A small brushed motor drives the first gear stage of a model servo, and this is the gear on its plain 1.0 mm shaft. Measured from the face of the motor's front boss, the shaft ends at 1.65 mm, and the gear meets a 30-tooth brass wheel that lies from 0.3 to 1.1 mm, module 0.3, 20 degrees, shifted in by 0.5 module, with its axis 5.55 mm away; another wheel, 9.6 mm across on that same axis, begins at 2.7 mm. It runs at up to 18,250 rpm, carries 2.9 N mm at stall, sits in grease, and 60,000 are needed a year.

The 5.55 mm centre distance and the 30-tooth wheel leave 7 teeth: 2 × 5.55 / 0.3 − 30. So few teeth are weak at the root, so I shift them out by 0.5 module, which matches the wheel.

The load is small, so free-cutting brass C360 will do: turned from bar, its bore sized, then hobbed. The bore is 0.985 mm, a light press on the shaft with no key or glue. Over about 1.2 mm of grip, stall needs 2 × 2.9 / (0.1 × π × 1.0² × 1.2) = 15 MPa of pressure at a friction of 0.1. Under the tooth roots 0.33 mm of brass remains, and a heavier press would strain it for nothing.

At 1.5 mm long it covers the 0.8 mm wheel with room for setting error, and stays well below the wheel above. The bore is chamfered at the end where the shaft enters.

CAD program (CadQuery, mm):

```python
"""Motor pinion. Pressed onto the motor's shaft until the ram meets the shaft's end; z = 0 is the end toward the motor, 0.15 mm above the face of its front boss"""

import math
import cadquery as cq

STAGE_1 = (7, 30)
MODULE = 0.3
PRESSURE_ANGLE, SHIFT, BACKLASH = 20, 0.5, 0.015  # pinions are shifted out, wheels in
TOPPING = 0.09  # off a pinion's tip diameter, to leave a land
LIGHT_PRESS = 0.015
BREAK = 0.1
MOTOR_PINION_L = 1.5
MOTOR_SHAFT_D = 1.0


def tip_d(teeth, shift):
    return MODULE * (teeth + 2 + 2 * shift) - (TOPPING if shift > 0 else 0)


def polar(r, angle):
    return r * math.cos(math.radians(angle)), r * math.sin(math.radians(angle))


def gear_outline(teeth, shift):
    """Involute spur teeth with round roots, the first of them on +x."""
    alpha = math.radians(PRESSURE_ANGLE)
    tip, base, root = tip_d(teeth, shift) / 2, MODULE * teeth / 2 * math.cos(alpha), MODULE * (teeth / 2 - 1.25 + shift)
    thickness = MODULE * (math.pi / 2 + 2 * shift * math.tan(alpha)) - BACKLASH

    def flank(r, middle, side):
        roll = math.acos(min(base / r, 1))
        half = thickness / (MODULE * teeth) + math.tan(alpha) - alpha - math.tan(roll) + roll
        return polar(r, middle + side * math.degrees(half))

    pitch = 360 / teeth
    radii = [base + (tip - base) * k / 4 for k in range(5)]
    outline = cq.Workplane("XY").moveTo(*flank(base, 0, -1))
    for middle in (k * pitch for k in range(teeth)):
        outline = (
            outline.spline([flank(r, middle, -1) for r in radii[1:]], includeCurrent=True)
            .threePointArc(polar(tip, middle), flank(tip, middle, 1))
            .spline([flank(r, middle, 1) for r in radii[-2::-1]], includeCurrent=True)
            .threePointArc(polar(root, middle + pitch / 2), flank(base, middle + pitch, -1))
        )
    return outline.close()


bore = MOTOR_SHAFT_D - LIGHT_PRESS
result = (
    gear_outline(STAGE_1[0], SHIFT)
    .extrude(MOTOR_PINION_L)
    .faces("<Z")
    .workplane(origin=(0, 0, 0))
    .cskHole(bore, bore + 2 * BREAK, 90)
)
```
